Each arm of a drone is a 28 mm carbon tube that leaves an upright body face at a 5 degree rise; the datum is where its axis meets that face. This piece braces the tube against the face. The rotor lifts with up to 70 N, 378 mm along the tube, and its blades sweep from 125 mm outward, about 50 mm below the datum there. A hand must reach a 41 mm collar round the tube, which ends 25 mm out and holds the arm on. A 5 mm steel peg, 58 mm up and parallel to the tube, enters the body; two screw heads stand out at the same height, 15 mm to each side. A motor controller, 68 × 27 × 9 on a 68 × 42 heat sink with screws at 56 × 35, needs a place in open air; its leads pass through two slots in the tube's underside, 10 mm wide and centred 81 and 136 mm along it. Arms needed: 300 a year.

Thrust bends the arm upward with 70 × 378 = 26,460 N mm. An upper foot centred 61.5 mm above the axis turns that into 430 N of pressure on the body, about 2 MPa in its walls.

Two hollow members run from feet above and below the tube and meet at a nose 198 mm out. The open triangle between them lets the hand reach the collar. The width falls from 56 mm at the lower foot to 37 mm at the nose, and the walls are 1.4 mm.

The lower member is a channel that takes the controller, with the heat sink screwed into its open underside. From 135 mm outward a 28.3 mm bore is bonded to the tube, and a dowel sets its roll.

Moulding such hollows would take two halves and two moulds, too much for 300 a year, so it is sintered whole in PA12. Holes of 7 mm clear the screw heads and let the powder out.

The model, in FreeCAD:

```python
"""Truss. One hollow piece, bonded and dowelled on the tube; the lower member is a channel for the controller."""

import math
import FreeCAD as App
import Part
from FreeCAD import Vector

RISE = 5
MOTOR_AT = 378  # along the tube, from the root face
WALL = 1.5
PEG_Z = 58
PEG_D = 5
PEG_L = 20
SKIN_SCREW_Y = 15
TUBE_D = 28
GLUE = 0.3  # play of bonded seats in sintered pieces
TUBE_SLOTS, SLOT_W = [(81, 20), (136, 28), (MOTOR_AT - 11, 16)], 10  # lead slots: place, length
DOWEL_D = 3
DOWEL_HOLE = 3.1
DOWEL_L = 6
TRUSS_DOWEL = (156, -17.5)
TRUSS = [(0, 50), (0, 73), (37, 91), (198, 34), (168, -5), (0, -57), (0, -31), (138, 9), (146, 21), (34, 62)]
TRUSS_HALF, TRUSS_TAPER, TRUSS_WALL = 28, (0.036, 0.025), 1.4  # half width at the lower foot; its loss outward and upward
TRUSS_RIB, TRUSS_SEAT, POWDER_HOLE = 0.9, (135, 200), (11, 12)  # the tube's seat: from, to; powder holes: diameter, across
CHANNEL_L, NOSE_SLOT = 128, (164, 24, 7)  # along the lower member: its open length; a slot's place, length and width
TRUSS_BRACES = [((34, 62), (37, 91)), ((92, 41), (100, 69))]  # ribs across the upper member
PAD_L, PAD_H, PAD_FROM = 5.6, 9, 14  # for the heat sink's screws
SINK_AT = 68
SINK_T = 1.5
SINK_SCREWS = (56, 35)
FLIP = App.Placement(Vector(), App.Rotation(Vector(1, 0, 0), 180))
SIDES = (1, -1)


def pos(x, y, z):
    return App.Placement(Vector(x, y, z), App.Rotation())


def about_y(angle):
    return App.Placement(Vector(), App.Rotation(Vector(0, 1, 0), angle))


def grid(size, at=(0, 0)):
    return [(at[0] + i * size[0] / 2, at[1] + j * size[1] / 2) for i in SIDES for j in SIDES]


def inset(points, by):
    """A polygon with each edge moved inward; by is one distance, or one for each edge."""
    n = len(points)
    by = by if isinstance(by, list) else [by] * n
    edges = list(zip(points, points[1:] + points[:1]))
    turn = math.copysign(1, sum(a[0] * b[1] - b[0] * a[1] for a, b in edges))
    lines = []
    for (a, b), d in zip(edges, by):
        nx, ny = (turn * v / math.dist(a, b) for v in (a[1] - b[1], b[0] - a[0]))
        lines.append((nx, ny, nx * a[0] + ny * a[1] + d))
    return [((c * q - r * b) / (a * q - p * b), (a * r - p * c) / (a * q - p * b)) for (a, b, c), (p, q, r) in zip(lines[-1:] + lines, lines)]


def sink(body, d, depth, places):
    """Holes that go down from each place."""
    hole = Part.makeCylinder(d / 2, depth, Vector(0, 0, -depth))
    return body.cut([hole.transformed(place.toMatrix()) for place in places])


def lifted(places, by):
    return [place * pos(0, 0, by) for place in places]


ALONG = about_y(-RISE)  # x along the tube
AXIAL = ALONG * about_y(90)  # z along the tube
PEG = pos(0, 0, PEG_Z) * AXIAL
SKIN_SCREWS = [pos(0, s * SKIN_SCREW_Y, PEG_Z) * about_y(90) for s in SIDES]
TRUSS_DOWEL_AT = ALONG * pos(TRUSS_DOWEL[0], 0, TRUSS_DOWEL[1])
STRUT_SLOPE = math.degrees(math.atan2(TRUSS[4][1] - TRUSS[5][1], TRUSS[4][0]))
STRUT = pos(0, 0, TRUSS[5][1]) * about_y(-STRUT_SLOPE)  # the underside of the truss's lower member
SINK = STRUT * pos(SINK_AT, 0, 0)


def rectangle(size, at=(0, 0)):
    a, b, c, d = grid(size, at)
    return [a, c, d, b]


def wedge(half, taper, origin, reach=260):
    """What lies between two cheeks that close in along x and z from a half width at origin."""
    width = 4 * half + 80
    between = Part.makeBox(2 * reach, width, 2 * reach, Vector(origin[0] - reach, -width / 2, origin[1] - reach))
    for s in SIDES:
        beyond = Part.makeBox(4 * reach, 4 * reach, reach, Vector(-2 * reach, -2 * reach, 0))
        cheek = App.Placement(Vector(origin[0], s * half, origin[1]), App.Rotation(Vector(0, 0, 1), Vector(taper[0], s, taper[1])))
        between = between.cut(beyond.transformed(cheek.toMatrix()))
    return between


def across_truss(points, half=TRUSS_HALF + 2):
    """A profile in x and z that runs right across the truss."""
    outline = Part.makePolygon([Vector(x, -half, z) for x, z in points + points[:1]])
    return Part.Face(outline).extrude(Vector(0, 2 * half, 0))


def in_side_view(place, points):
    return [(p.x, p.z) for p in (place.multVec(Vector(x, 0, z)) for x, z in points)]


def truss_room():
    """The hollow of the truss, with the ribs, seats and pads left standing in it"""
    room = across_truss(inset(TRUSS, TRUSS_WALL))
    channel = across_truss(in_side_view(STRUT, [(2, -1), (CHANNEL_L, -1), (CHANNEL_L, 3), (2.9, 3)]))
    room = room.fuse(channel).removeSplitter()
    room = room.common(wedge(TRUSS_HALF - TRUSS_WALL, TRUSS_TAPER, TRUSS[5]))
    room = room.cut(across_truss(in_side_view(ALONG, rectangle((240, 100), (100, 50))), TRUSS_RIB / 2))  # web of the upper member
    for a, b in TRUSS_BRACES:
        length = math.dist(a, b)
        brace = Part.makeBox(length, 2 * TRUSS_HALF, TRUSS_RIB, Vector(-length / 2, -TRUSS_HALF, -TRUSS_RIB / 2))
        brace = sink(brace, POWDER_HOLE[0], TRUSS_RIB + 2, [pos(0, s * POWDER_HOLE[1], TRUSS_RIB / 2 + 1) for s in SIDES])
        lean = math.degrees(math.atan2(b[1] - a[1], b[0] - a[0]))
        place = pos((a[0] + b[0]) / 2, 0, (a[1] + b[1]) / 2) * about_y(-lean)
        room = room.cut(brace.transformed(place.toMatrix()))
    room = sink(room, TUBE_D + 2 * WALL, TRUSS_SEAT[1] - TRUSS_SEAT[0], [AXIAL * pos(0, 0, TRUSS_SEAT[1])])
    room = sink(room, DOWEL_D + 4, 4, [TRUSS_DOWEL_AT * FLIP])
    room = sink(room, PEG_D + 4, PEG_L / 2 + 3, [PEG * pos(0, 0, PEG_L / 2 + 2)])
    pad = Part.makeBox(PAD_L, 16, PAD_H, Vector(-PAD_L / 2, -8, 0))
    for x, y in grid((SINK_SCREWS[0], 2 * (PAD_FROM + 8))):
        room = room.cut(pad.transformed((SINK * pos(x, y, SINK_T)).toMatrix()))
    return room.removeSplitter()


truss = across_truss(TRUSS).common(wedge(TRUSS_HALF, TRUSS_TAPER, TRUSS[5]))
truss = truss.makeFillet(2, [e for e in truss.Edges if abs(e.CenterOfMass.y) > 10 and e.Length > 100 and e.CenterOfMass.z > 55])
truss = truss.cut(truss_room())
truss = sink(truss, TUBE_D + GLUE, 160, [AXIAL * pos(0, 0, 220)])
truss = sink(truss, PEG_D + GLUE / 2, PEG_L / 2 + 1, [PEG * pos(0, 0, PEG_L / 2)])
truss = sink(truss, DOWEL_HOLE, DOWEL_L, [TRUSS_DOWEL_AT * FLIP])

lead_way = Part.makeBox(83, SLOT_W + 2, 8, Vector(-83, -(SLOT_W + 2) / 2, -4))
lead_way_at = ALONG * pos(TUBE_SLOTS[1][0] + TUBE_SLOTS[1][1] / 2, 0, -TUBE_D / 2)
truss = truss.cut(lead_way.transformed(lead_way_at.toMatrix()))

r = NOSE_SLOT[2] / 2
h = NOSE_SLOT[1] / 2 - r
outline = Part.Wire([
    Part.LineSegment(Vector(r, -h, 0), Vector(r, h, 0)).toShape(),
    Part.Arc(Vector(r, h, 0), Vector(0, h + r, 0), Vector(-r, h, 0)).toShape(),
    Part.LineSegment(Vector(-r, h, 0), Vector(-r, -h, 0)).toShape(),
    Part.Arc(Vector(-r, -h, 0), Vector(0, -h - r, 0), Vector(r, -h, 0)).toShape(),
])
nose_slot = Part.Face(outline).extrude(Vector(0, 0, TRUSS_WALL + 0.2))
truss = truss.cut(nose_slot.transformed((STRUT * pos(NOSE_SLOT[0], 0, 0)).toMatrix()))

truss = sink(truss, 7, 4, lifted(SKIN_SCREWS, 3.5))  # clear the shell's screws, and let the powder out
truss = sink(truss, 2.3, PAD_H + 2, [SINK * pos(x, y, SINK_T - 1) * FLIP for x, y in grid(SINK_SCREWS)])

result = truss.removeSplitter()
Part.show(result)
```
